- Housing of the angle sensor under a servo's output shaft. 3,000 a year.
- Datum: the deck's underside, on the output axis.
- Deck: 2 mm thick, with a locating hole 4 mm across and 1.4 mm deep, and two M1.6 threads 5.8 mm either side of the axis along the body.
- Screws: 3 mm long, heads 2.4 mm across.
- It carries a 2 mm brass shaft with a wiper disc, 6.6 mm across and 1 mm thick, between 2.4 and 3.4 mm below the deck.
- Three wires are soldered on from below.
- Room: 13.4 mm across the body; 7.8 mm from the axis to the end wall and 8.1 mm the other way; 10.4 mm below the deck, shared with folded wires.
- The shaft must run true to the output. Vibration; only light torque.

The shaft has to line up with the output, so a 3.96 mm collar, 1.2 mm high, centres the housing in the deck's hole. Screws alone would leave it their clearance.

Two ears carry the screws. They are 1 mm thick, so a 3 mm screw uses the deck's full 2 mm of thread. They end 7.2 mm from the axis, inside both limits. The body is 9 mm across, which just lets the 2.4 mm heads sit beside it with 0.1 mm to spare.

Glass-filled PBT insulates, keeps its shape and stands brief soldering at the lugs. The disc can't pass the 2.04 mm shaft hole, so the housing has to be closed round it after moulding. In one piece it could be neither moulded nor filled, so it is split at the chamber's floor, 3.5 mm below the deck, into a body and a 1 mm cap that is welded on once the disc is in. The program's result is the body alone; the cap and its strips are pieces of their own, which it draws in place as "cap" and "lugs". Inside, a 7 mm chamber leaves the disc 0.1 mm below and 0.1 mm above.

Body and cap together are 4.5 mm deep. Three lugs at 1.8 mm pitch point down from the cap, off to one side, where the wires start. PBT takes no solder and carries no current, so they are tinned brass strips of 0.3 x 0.9 mm section, moulded in through the cap. At 3.3 mm to the side, the outer two would come up under the wall, in the weld. So all three stand at 2.4 mm: their farthest corners are 3.4 mm from the axis, and all three end flush in the chamber's floor. The wiper's resistance track is a film too thin to draw: it is printed on that floor, joined to the strips, before the cap is welded on.

CAD program (CadQuery, mm):

```python
"""Potentiometer: body, cap and solder lugs. The face that bears on the deck is at z = 0."""

import cadquery as cq

SCREW_CLEAR = 1.7
LEAD_IN = 0.3
EDGE = 0.1
BOND_GAP = 0.04
POT_D, POT_H, POT_FLANGE_T, POT_EAR_D, POT_EAR_Y = 9, 4.5, 1, 2.8, 5.8
POT_BUSH_D = 4
POT_BUSH_H = 1.2
POT_SHAFT_D = 2
FLOOR_Z = POT_FLANGE_T - POT_H  # the chamber's floor, where the cap is welded on

flange = (
    cq.Workplane("XY")
    .slot2D(2 * POT_EAR_Y + POT_EAR_D, POT_EAR_D, 90)
    .pushPoints([(0, -POT_EAR_Y), (0, POT_EAR_Y)])
    .circle(SCREW_CLEAR / 2)
    .extrude(-POT_FLANGE_T)
)
bush = (
    cq.Workplane("XY")
    .circle((POT_BUSH_D - BOND_GAP) / 2)
    .extrude(POT_BUSH_H)
    .faces(">Z")
    .edges()
    .chamfer(LEAD_IN)
)

floor = cq.Workplane("XY", origin=(0, 0, FLOOR_Z))
bore = floor.circle((POT_SHAFT_D + BOND_GAP) / 2).extrude(2 * POT_H)
chamber = (
    cq.Workplane("XY", origin=(0, 0, FLOOR_Z))
    .circle(POT_D / 2 - POT_FLANGE_T)
    .extrude(POT_FLANGE_T + 2 * EDGE)
)

pot = (
    cq.Workplane("XY")
    .circle(POT_D / 2)
    .extrude(FLOOR_Z)
    .union(flange)
    .union(bush)
    .cut(bore)
    .cut(chamber)
)

result = pot  # the body; cap and lugs are pieces of their own
```
